- Front wall and roof round a sweeper's roller. The roller throws litter up in front, over its top and out to the rear.
- Datum: roller axis on the centre line; y to the rear, z up.
- Roller: 110 mm across, 384 long. Above it a 66 mm drinks can must pass.
- Side walls: 3 mm steel, inner faces at x ±200, welded on. Rear wall: 2 mm steel, front face at y 67, welded to the roof's rear edge and to the side walls; over the litter's way out it rises 77 mm from the roof's underside.
- A separate litter inlet, 156 mm wide over its cheeks, comes in through the middle of the front and joins the roof at y −36.
- Lift: two 3 mm eye plates stand on the roof at x −52 and −68, y 49, and pull up with at most 450 N.
- A rubber skirt hangs in front on each side of the inlet, held by two M4 screws at 80 mm pitch.
- Grit, damp; 2,000 a year.

The can fixes the roof. Its underside is 122.5 mm above the axis, so 122.5 − 55 = 67.5 mm stay free over the bristles. In front only fine litter comes past, and the wall stands 18 mm from the bristles to keep it moving upward.

One strip of 2 mm S235, laser-cut and bent twice by 45°, forms wall, slope and roof. The slope spares the litter a dead corner. The middle of the front is cut away 156 mm wide, back to y −36, and leaves two legs for the inlet to stand between.

The lift pulls between the side walls, and the roof alone would not bear it: 450 × 140 × 260 / 400 = 41,000 N mm on a strip 103 mm wide and 2 mm thick (69 mm³) make about 600 MPa, against a yield of 235. The rear wall carries the pull to the side walls instead: 77 mm high and 2 mm thick over the litter's way out, it has 1,980 mm³ and sees 21 MPa. From the eye plates to that wall the roof bends with 450 × 18 = 8,100 N mm over some 55 mm of its width (37 mm³), which is 220 MPa at worst. So 2 mm will do here, but the seam to the rear wall must run unbroken behind the eye plates and 20 mm past them on each side. Four tabs on the roof enter the side walls and fix the shape for welding. The eye plates sit in slots through the roof and are welded there. Each leg has two 4.5 mm holes near its lower edge for the skirt's screws. It is powder coated together with the whole head.

The model, in build123d:

```python
"""Tunnel. The roller carries the litter up behind its front wall and under its roof into the bin; the hood (the litter inlet) stands in the gap between its two legs.
Here the roller's axis lies at y 26, z 55.5, not at the origin."""

import math
from build123d import *

CUT = Mode.SUBTRACT
SIDES = (1, -1)  # left, right


def sin(degrees):
    return math.sin(math.radians(degrees))


def tan(degrees):
    return math.tan(math.radians(degrees))


def on_x(x):
    """Sketch plane with the axes y, z; it faces +x."""
    return Plane.YZ.offset(x)


def on_y(y):
    """Sketch plane with the axes x, z; it faces the nose."""
    return Plane.XZ.offset(-y)


def on_z(z):
    return Plane.XY.offset(z)


def pairs(points):
    return [(side * p[0], *p[1:]) for p in points for side in SIDES]


def rect(u0, u1, v0, v1, radius=0):
    return [(u0, v0, radius), (u1, v0, radius), (u1, v1, radius), (u0, v1, radius)]


def centred(u, v, radius=0, at=(0, 0)):
    return rect(at[0] - u / 2, at[0] + u / 2, at[1] - v / 2, at[1] + v / 2, radius)


PLATE = 3
SHEET = 2
BULKHEAD_Y = 105
TAB_PLAY = 0.2
TUNNEL_HALF = 200
TUNNEL_OUT = TUNNEL_HALF + PLATE
TUNNEL_BACK = 93
TUNNEL = [(TUNNEL_BACK, 180), (-16, 180), (-49, 147), (-49, 26)]
TUNNEL_TABS = [(-6, 14), (60, 80)]
HOOD = [(-10, 180), (-38, 180), (-106, 112), (-106, 78)]
HOOD_HALF = 75
CLAMP = 12
FRONT_CLAMP = (112, 80)
SIDE_CLAMP = (30, 18)
FRONT_SKIRT_X = (HOOD_HALF + PLATE, TUNNEL_HALF - 2)
LUG_REACH = 30
ACTUATOR_X = -60
ACTUATOR_Y = BULKHEAD_Y - LUG_REACH


def corners(points, grow=0.0):
    """The corners (u, v, radius) of an outline, anticlockwise and moved outward by grow."""
    if sum(a[0] * b[1] - b[0] * a[1] for a, b in zip(points, [*points[1:], points[0]])) < 0:
        points = points[::-1]
    out = []
    for k, p in enumerate(points):
        here = Vector(*p[:2])
        a, b = (here - Vector(*points[k - 1][:2])).normalized(), (Vector(*points[(k + 1) % len(points)][:2]) - here).normalized()
        here += Vector(a.Y + b.Y, -a.X - b.X) * (grow / (1 + a.dot(b)))
        out.append((here.X, here.Y, max(p[2] + math.copysign(1, a.cross(b).Z) * grow, 0.4) if len(p) > 2 and p[2] else 0))
    return out


def outline(points, plane=Plane.XY, grow=0.0):
    """A sketch of straight lines through the corners (u, v) or (u, v, radius)."""
    points, bends, edges = corners(points, grow), [], []
    for k, (u, v, radius) in enumerate(points):
        here = Vector(u, v)
        a, b = (Vector(*points[k - 1][:2]) - here).normalized(), (Vector(*points[(k + 1) % len(points)][:2]) - here).normalized()
        half = a.get_angle(b) / 2
        bends.append([here + a * (radius / tan(half)), here + (a + b).normalized() * (radius / sin(half) - radius), here + b * (radius / tan(half))] if radius else [here])
    for bend, after in zip(bends, [*bends[1:], bends[0]]):
        edges += [Edge.make_three_point_arc(*bend)] if len(bend) > 1 else []
        edges += [Edge.make_line(bend[-1], after[0])] if (bend[-1] - after[0]).length > 1e-5 else []
    return plane * Face(Wire(edges))


def discs(spots, diameter, plane=Plane.XY):
    return [plane * Face(Wire.make_circle(diameter / 2, Plane((*spot[:2], 0)))) for spot in spots]


def slots(tabs, plane=Plane.XY):
    """The slots for tabs of these outlines."""
    return [outline(tab, plane, TAB_PLAY / 2) for tab in tabs]


def block(x0, x1, y0, y1, z0, z1):
    return Solid.make_box(abs(x1 - x0), abs(y1 - y0), abs(z1 - z0), Plane((min(x0, x1), min(y0, y1), min(z0, z1))))


def folded(path, thickness, plane):
    """The section of a strip bent at an inner radius of one thickness; the path is its face on the right of the way."""
    near, far = [], []
    for k, p in enumerate(path):
        a = (Vector(*path[max(k, 1)]) - Vector(*path[max(k, 1) - 1])).normalized()
        b = (Vector(*path[k + 1]) - Vector(*p)).normalized() if k + 1 < len(path) else a
        inner = Vector(*p) + Vector(-a.Y - b.Y, a.X + b.X) * (thickness / (1 + a.dot(b)))
        radii = (0, 0) if k in (0, len(path) - 1) else (2 * thickness, thickness) if a.cross(b).Z > 0 else (thickness, 2 * thickness)
        near.append((*p, radii[0]))
        far.append((inner.X, inner.Y, radii[1]))
    return outline(near + far[::-1], plane)


LUG_GAP, LUG_TENON = 6.5, 10


def lug_tabs(across):
    return [centred(PLATE, LUG_TENON, 0, (ACTUATOR_X + side * (LUG_GAP + PLATE / 2), across)) for side in SIDES]


def clamp_screws(clamps, bar=SIDE_CLAMP):
    return [(u + side * bar[1] / 2, v) for u, v in clamps for side in SIDES]


FRONT_CLAMPS = pairs([(sum(FRONT_SKIRT_X) / 2, TUNNEL[-1][1] + CLAMP / 2)])

with BuildPart() as tunnel:
    extrude(folded(TUNNEL, SHEET, on_x(0)), TUNNEL_HALF, both=True)
    add(block(-FRONT_SKIRT_X[0], FRONT_SKIRT_X[0], -60, HOOD[0][0], 0, 200), mode=CUT)
    extrude([outline(rect(-TUNNEL_OUT, TUNNEL_OUT, *tab), on_z(TUNNEL[0][1])) for tab in TUNNEL_TABS], -SHEET)
    extrude(slots(lug_tabs(ACTUATOR_Y), on_z(TUNNEL[0][1])), -SHEET, mode=CUT)
    extrude(discs(clamp_screws(FRONT_CLAMPS, FRONT_CLAMP), 4.5, on_y(TUNNEL[-1][0])), -SHEET, mode=CUT)

result = tunnel.part
```
